Two parallel rods, 38.1 mm apart, move together at the front of an actuator. Your arm ties them, so that the outer one keeps the main one from turning.

Datum: the main rod's axis, and the rear face of its 7.1 mm long clamping step. The step is 11.2 mm in diameter. Its front 5.1 mm has two flats, 9.5 mm across, facing up and down. A separate cap closes on the step from above with two M3 screws, 9.2 mm to each side of the axis, pulling 3 kN each. The cap reaches 13.7 mm to each side, and its underside is 0.4 mm above the axis. Its lower corner toward the outer rod has a radius of 2.7 mm. The outer rod lies level with the main one, to its left seen from the front. It has an 8.04 mm end, 6.8 mm long, to be pressed in from behind and secured.

At full stroke the outer rod loads the arm with 67 N up or down, and twists it with 11.3 N m. Dust and water reach it. The arm may be 20 mm high at most. 1,500 a year.

The 11.3 N m twist reaches the main rod through the arm's lower half, which beside the rod is only 7.2 mm high and 7.1 mm thick. With two M3 threads in the same place, I choose tempered 42CrMo4 flat bar, milled and nickel-plated against water.

Both rod seats are cut in one set-up, so the rods stay parallel. The arm is 59.7 mm long and 15.2 mm high. That leaves 3.6 mm above and below the outer seat and 2 mm under the main one.

The top of the step lies 0.4 mm below the axis. With the cap 0.4 mm above it, a 0.8 mm gap stays open and the screws squeeze the rod.

The main seat is fully round for its rear 2.2 mm. Ahead of that, a land faces the rod's lower flat with 0.25 mm of play and keys the rod if the grip slips. The outer seat is 0.04 mm tight, and an M3 cross hole from the end takes a set screw.

The part in OpenSCAD (millimetres):

```openscad
// Clamp arm.

$fn = 96;

EDGE_BREAK = 0.3;
SET_SCREW = 3;
ROD_STEP_D = 11.2;
ROD_FLATS = 9.5;
GUIDE_OFFSET = 38.1;
GUIDE_SEAT = 8;
ARM_THICK = 7.1;
ARM_HEIGHT = 15.2;
ARM_LONG = 46;
ARM_SHORT = 13.7;
ARM_CORNER = 1.5;
CLAMP_GAP = 0.8;
CLAMP_FLATS = ROD_FLATS + 0.5;
CLAMP_RECESS = 2.2;  // behind the rod's flats the seat is fully round
CLAMP_STEP_CORNER = 2.7;  // left by the cutter
CLAMP_SCREW = 3;
CLAMP_SCREW_SPAN = 18.4;

eps = 0.01;

// The land in the clamp's round seat that faces the rod's upper (1) or lower (-1) flat.
module clamp_land(side) {
    translate([0, side * (CLAMP_FLATS + 1) / 2])
        square([ROD_FLATS, 1], center = true);
}

module arm_outline() {
    difference() {
        hull() {
            for (side = [-1, 1])
                translate([-ARM_LONG + ARM_CORNER, side * (ARM_HEIGHT / 2 - ARM_CORNER)])
                    circle(ARM_CORNER);
            translate([0, -ARM_HEIGHT / 2])
                square([ARM_SHORT, ARM_HEIGHT]);
        }
        // the step for the cap, and the seat for the rod
        translate([-ARM_SHORT - EDGE_BREAK, -CLAMP_GAP / 2])
            offset(r = CLAMP_STEP_CORNER)
                offset(delta = -CLAMP_STEP_CORNER)
                    square([ARM_LONG, ARM_HEIGHT]);
        circle(d = ROD_STEP_D);
    }
}

// clears the radius at the rod's shoulder
module clamp_lead_in() {
    translate([0, 0, -eps])
        cylinder(h = 2 * EDGE_BREAK + eps,
                 r1 = ROD_STEP_D / 2 + EDGE_BREAK + eps,
                 r2 = ROD_STEP_D / 2 - EDGE_BREAK);
}

module guide_seat() {
    translate([0, 0, -eps]) {
        cylinder(h = ARM_THICK + 2 * eps, d = GUIDE_SEAT);
        cylinder(h = EDGE_BREAK + eps,
                 r1 = GUIDE_SEAT / 2 + EDGE_BREAK + eps,
                 r2 = GUIDE_SEAT / 2);
    }
}

difference() {
    union() {
        linear_extrude(ARM_THICK)
            arm_outline();
        translate([0, 0, CLAMP_RECESS])
            linear_extrude(ARM_THICK - CLAMP_RECESS)
                clamp_land(-1);
    }
    clamp_lead_in();
    translate([-GUIDE_OFFSET, 0, 0])
        guide_seat();
    for (side = [-1, 1])
        translate([side * CLAMP_SCREW_SPAN / 2, 0, ARM_THICK / 2])
            rotate([90, 0, 0])
                cylinder(h = ARM_HEIGHT + 2 * eps, d = CLAMP_SCREW, center = true);
    translate([-ARM_LONG - eps, 0, ARM_THICK / 2])
        rotate([0, 90, 0])
            cylinder(h = ARM_LONG - GUIDE_OFFSET + eps, d = SET_SCREW);
}
```
